- Holds the outer rings of a pair of spindle bearings in the nose housing of a robot grinder.
- Measured rearward from the rear outer ring's back face (diameter 28):
  - the housing has an M30 × 1 internal thread from 0 to 11;
  - a gear carrier of 25.5 mm diameter turns from 7 onward.
- After this part is in place, a 16 mm hexagon nut on the spindle is tightened through it with a socket.
- The bearings' inner rings, up to 17 mm diameter, turn and must stay clear.
- Load: 200 N of tool thrust pushes rearward, on top of the clamping force from 15 Nm of tightening.
- Greased and enclosed; locked with compound; removable with a simple hand tool. 400 a year.

A snap ring would carry 200 N but leave end play, and spindle bearings need clamping. A threaded ring does both. At 15 Nm it presses with roughly 3 kN; on the narrow band of outer ring that it touches, this makes about 27 MPa.

The bore is 24 mm, so the socket for the spindle nut passes and the turning inner ring stays clear. The ring is 5 mm long, which leaves 2 mm before the carrier.

There is no room outside for a hexagon, so a cutter 3 mm wide runs once across the rear face, 1.5 mm deep. It leaves two opposite slots for a peg spanner. I turn the ring from 42CrMo4, with thread and bearing face in one chucking so that it presses evenly.

The part in CadQuery (millimetres):

```python
"""Retaining ring."""

import cadquery as cq

EDGE = 0.3  # broken edge
THREAD_CHAMFER = 0.6
OUTER_RING_BORE = 24
RETAINER_THREAD_D, RETAINER_L = 30, 5  # M30 x 1
RETAINER_SLOT_W, RETAINER_SLOT_DEPTH = 3, 1.5  # for a peg spanner

ring = (
    cq.Workplane("XY")
    .circle(RETAINER_THREAD_D / 2)
    .circle(OUTER_RING_BORE / 2)
    .extrude(RETAINER_L)
    .edges("%CIRCLE")
    .edges(cq.selectors.RadiusNthSelector(-1))
    .chamfer(THREAD_CHAMFER)
    .edges("%CIRCLE")
    .edges(cq.selectors.RadiusNthSelector(0))
    .chamfer(EDGE)
)

slot = (
    cq.Workplane("XY")
    .workplane(offset=RETAINER_L)
    .rect(RETAINER_THREAD_D + 2, RETAINER_SLOT_W)
    .extrude(-RETAINER_SLOT_DEPTH)
)

result = ring.cut(slot)
```
